Two slim claws lift a seedling plug out of its cell, and this block holds their pivots at the end of a moving arm. Put the datum midway between the pivots, x across and y away from the plant's open side. The claws are 3 mm thick, centred on y = 0, and turn on shoulder screws at x = ±16 mm with M6 threads 6 mm long. The claws' eyes are 14 mm across, the screws' heads 13 mm. Leaves must pass between them through a gap at least 20 mm wide and 15 mm deep. The arm is a 10 mm plate at x = 16.2 to 26.2 mm; its end edge, 5 mm behind the pivots' plane, spans y = 19 to 39 mm. An ejector slides past at y = 28 mm and beyond. The grip is about 8 N at 70 mm from the pivots. 300 a year.

The leaves decide the form: a U that is open on the plant's side, 22 mm wide and 16.4 mm deep inside. Its back ends at y = 27 mm, 1 mm short of the ejector. At the mouth, though, the claws' 14 mm eyes reach 2 mm past each leg and leave only 18 mm, 2 mm less than the leaves need. The screws' 13 mm heads leave only 19 mm. No shape of the block can widen that, since the pivots' places are fixed. I therefore ask the claws' designer to bring both the eyes and the screws' heads down to 11.5 mm across, which leaves 32 - 11.5 = 20.5 mm between them and 1.7 mm of steel round each 8 mm bore. The block suits these sizes, as its legs stand further apart than that. Until the eyes and heads are that small, the gap stays too narrow for the leaves, so the block mustn't be made before this is settled.

I cut the U from 10 mm S235 plate by laser, then drill and tap the ends of its two legs M6, 12 mm deep. The plate's thickness leaves 2 mm beside each thread. The legs end at y = 1.6 mm, which leaves the claws 0.1 mm of play on that side.

The leg next to the arm is 15 mm wide instead of 10, so that it covers the full thickness of the arm's end, where the block is welded. They overlap by 8 x 10 mm, enough for a grip of 8 N. Zinc plating keeps the wet soil off.

CAD program (CadQuery, mm):

```python
"""Needle block. Its origin lies midway between the claws' pivots, with y away from the side that is open to the plant's leaves."""

import cadquery as cq

SIDES = (1, -1)  # right, left
PLAY = 0.2  # end play of a pivot
NEEDLE = (3, 70)
NEEDLE_X = 16  # the claws' pivots; the leaves get 20.5 between them only once the eyes and screw heads are down to 11.5
EJECTOR_V = -31  # the ejector's middle line, measured against y
ARM_FACE = 16.2

face, inner, outer, back = NEEDLE[0] / 2 + PLAY / 2, NEEDLE_X - 5, NEEDLE_X + 5, -EJECTOR_V - 4

block = (
    cq.Workplane("XY")
    .polyline([
        (-outer, face),
        (-inner, face),
        (-inner, back - 9),
        (inner, back - 9),
        (inner, face),
        (ARM_FACE + 10, face),
        (ARM_FACE + 10, back),
        (-outer, back),
    ])
    .close()
    .extrude(5, both=True)
)
block = block.edges("|Z").edges(
    cq.selectors.BoxSelector((-inner - 1, back - 10, -1), (inner + 1, back - 8, 1))
).fillet(5)
block = block.edges("|Z").edges("<X").edges(">Y").fillet(6)

holes = (
    cq.Workplane("XZ", origin=(0, face, 0))
    .pushPoints([(s * NEEDLE_X, 0) for s in SIDES])
    .circle(6 / 2)
    .extrude(-12)
)

result = block.cut(holes)
```
